Two of these stand inside the round body of a pipe robot and carry its battery bay. All sizes are from the body's axis.

- Welds into a tube of 456 mm bore.
- Holds four lengthwise rails, 30 mm wide, at top, bottom and both sides. Their outer faces lie at 173 mm and are welded on.
- Lets a 98 kg battery slide through: 300 mm across its flats, with 62 mm chamfers on the long edges.
- Stops the battery going in turned or end for end. Its top has a groove 16 mm wide and 8 deep, 55 mm to one side of the middle.
- Lets cables up to 13 mm thick pass at radius 186, anywhere from 33° to 57° in each quadrant.
- Standing load is half the battery, 480 N. Ten a year.

This is a flat ring, so I laser cut it from 6 mm 5052-H32, which welds well to an aluminium body. At 455.8 mm across it has 0.1 mm all round in a true bore. The tube is rolled and won't be that round, so the rim is dressed to it before the ring is tacked.

The opening does two jobs. Four flats at 173 mm give the rails' outer faces a straight seat. Between the flats it follows a 195 mm radius. A 13 mm cable at radius 186 reaches 192.5 mm, so it passes with 2.5 mm to spare, and the ring is still 33 mm wide there.

A tooth 12 mm wide grows from the top flat down to 144 mm. It enters the battery's groove by 6 mm and keeps 2 mm clear at the sides and the bottom. If the pack is turned round, the groove is on the other side and the tooth blocks it. The tooth costs nothing extra, as it is part of the same cut.

Strength is no issue: 480 N on one rail's 30 × 6 mm edge is 2.7 MPa.

The part in FreeCAD (millimetres):

```python
"""Bulkhead. x points up, and z runs along the body's axis."""

import FreeCAD as App
import Part
from FreeCAD import Vector

SHELL_R = 234
SHELL_T = 6  # wall
WELD_GAP = 0.1  # all round; the rim is dressed to the rolled tube before it is tacked
SHELL_IN = SHELL_R - SHELL_T
BATTERY_W = 300
BATTERY_KEY = (55, 12, 6)  # a tooth on each bulkhead runs in a groove of the pack: off the middle, width, depth
RAIL_H = 16
RAIL_R = 165
BULKHEAD_T = 6
BULKHEAD_IN = 195

bulkhead = Part.makeCylinder(SHELL_IN - WELD_GAP, BULKHEAD_T)

side = 2 * RAIL_R + RAIL_H
opening = Part.makeCylinder(BULKHEAD_IN, BULKHEAD_T).common(
    Part.makeBox(side, side, BULKHEAD_T, Vector(-side / 2, -side / 2, 0))
)
bulkhead = bulkhead.cut(opening)

tooth = Part.makeBox(
    2 * RAIL_H,
    BATTERY_KEY[1],
    BULKHEAD_T,
    Vector(BATTERY_W / 2 - BATTERY_KEY[2], -BATTERY_KEY[0] - BATTERY_KEY[1] / 2, 0),
)
tooth = tooth.makeFillet(2, [e for e in tooth.Edges if e.BoundBox.ZLength > BULKHEAD_T / 2])
bulkhead = bulkhead.fuse(tooth).removeSplitter()

result = bulkhead
Part.show(result)
```
